If a robot's shoulder runs away, a friction slide has to absorb about 460 J. This part is the slide's lower plate. It rubs on a bare steel web at the bottom of a curved groove, 19 mm wide and 4 mm deep, centred on a radius of 101 mm. Two M8 bolts at that radius, 11.5° apart, pass through it and through a 9 mm slot in the web to a threaded plate above. Each pulls 11 kN through a conical washer 18 mm across. The slide must start moving at 11 to 15 kN and travel up to 28° without seizing, and the plate may not stand out of the groove. One per robot, 400 robots a year.

Steel on steel would be liable to seize under this pressure and make the slip force jump. Half-hard brass C260 slides on bare steel more evenly, so the plate is brass, laser-cut from 3 mm sheet and tumbled. It lies 1 mm inside the groove's edge.

Its shape follows the groove: an arc 18 mm wide with round ends centred on the bolts, about 38 mm long. The 0.5 mm each side lets it follow the curve without jamming, and the width fully supports the 18 mm washers. Two 9 mm holes take the bolts.

Over the slot the brass doesn't touch the web, so about 280 mm² bear the bolts' 22 kN, or 79 MPa. With friction assumed at 0.3 on this face and on the upper plate's, the slide slips at 13 kN. The bolts are set by a bench pull, since friction varies.

The model, in build123d:

```python
"""J1 stop shoe."""

import math
from typing import NamedTuple
from build123d import *

PITCH = {3: 0.5, 4: 0.7, 5: 0.8, 6: 1, 8: 1.25, 10: 1.5, 12: 1.75}  # ISO 261 coarse threads
CLEAR = {3: 3.4, 4: 4.5, 5: 5.5, 6: 6.6, 8: 9}  # ISO 273 clearance holes
WAYS = {"+X": (1, 0, 0), "-X": (-1, 0, 0), "+Y": (0, 1, 0), "-Y": (0, -1, 0), "+Z": (0, 0, 1), "-Z": (0, 0, -1)}
CENTRE = ((0, 0),)
CUT = Mode.SUBTRACT
LEAD_IN = 0.5


def polar(r, angle, about=(0, 0)):
    return about[0] + r * math.cos(math.radians(angle)), about[1] + r * math.sin(math.radians(angle))


def both_sides(*points):
    return [(x, side * y) for x, y in points for side in (1, -1)]


class Holes(NamedTuple):
    """Like holes, entered from the side `way` at `level`; points are in the other two coordinates."""
    kind: str  # drill, flat (a counterbore), ream, tap, tap through, or seat (bored, with a lead-in)
    d: float
    way: str
    level: float
    depth: float
    points: tuple = CENTRE

    def places(self, above=0):
        k, out = "XYZ".index(self.way[1]), Vector(WAYS[self.way])
        return [Plane(Vector(*p[:k], self.level, *p[k:]) + out * above, x_dir=(k > 0, k == 0, 0), z_dir=out).location for p in self.points]


J1_RANGE = 165
J1_STOP = J1_RANGE + 1
J1_LUG = (91, 128, 6, 110)  # from, to, half width, top
J1_STOP_R = 101
SLIDE_WIDTH = 18
SHOE_T, SLIDE_NUT_T = 3, 6
STOP_SLEEVE = (17, 8)
J1_BOLT_ANGLE = J1_STOP + math.degrees(math.asin((J1_LUG[2] + STOP_SLEEVE[0] / 2) / J1_STOP_R))
J1_STOP_TAPS = Holes("tap through", 8, "-Z", 0, SLIDE_NUT_T, both_sides(polar(J1_STOP_R, J1_BOLT_ANGLE)))


def outline(*corners):
    """A polygon; a corner (u, v, r) is rounded."""
    with BuildSketch() as shape:
        add(Face(Wire.make_polygon([c[:2] for c in corners])))
        for u, v, r in (c for c in corners if len(c) > 2):
            fillet(shape.vertices().sort_by_distance((u, v, 0))[0], r)
    return shape.sketch


def slab(sketch, start, end, mode=Mode.ADD, plane=Plane.XY, taper=0):
    extrude(plane.offset(start) * sketch, amount=abs(end - start), dir=plane.z_dir * math.copysign(1, end - start), taper=taper, mode=mode)


def drill(*patterns):
    for h in patterns:
        r = h.d / 2
        profile = [(r + LEAD_IN, 0), (r, -LEAD_IN), (r, -h.depth)] if h.kind == "seat" else [(r, 0), (r, -h.depth)]
        if h.kind in ("tap", "ream"):  # the drill goes on under a blind thread or reamed seat
            core, extra = (r - PITCH[h.d] / 2, 3 * PITCH[h.d]) if h.kind == "tap" else (r - 0.1, 1)
            profile += [(core, -h.depth), (core, -h.depth - extra)]
        cutter = Solid.revolve(Plane.XZ * outline((0, 0), *profile, (0, profile[-1][1])).face(), 360, Axis.Z)
        add([place * cutter for place in h.places()], mode=CUT)


def clearance(taps, way, level, depth):
    return Holes("drill", CLEAR[taps.d], way, level, depth, taps.points)


SHOE_HOLES = clearance(J1_STOP_TAPS, "-Z", 0, SHOE_T)


def stop_arc(width, travel=0):
    """A curved slot through both stop bolts of J1, and so many degrees past them."""
    ends = both_sides(polar(J1_STOP_R, J1_BOLT_ANGLE - travel))
    with BuildSketch() as shape:
        SlotArc(Edge.make_three_point_arc(ends[0], (-J1_STOP_R, 0), ends[1]), width)
    return shape.sketch


holes = SHOE_HOLES

with BuildPart() as plate:
    slab(stop_arc(SLIDE_WIDTH), 0, holes.depth)
    drill(holes)

result = plate.part
```
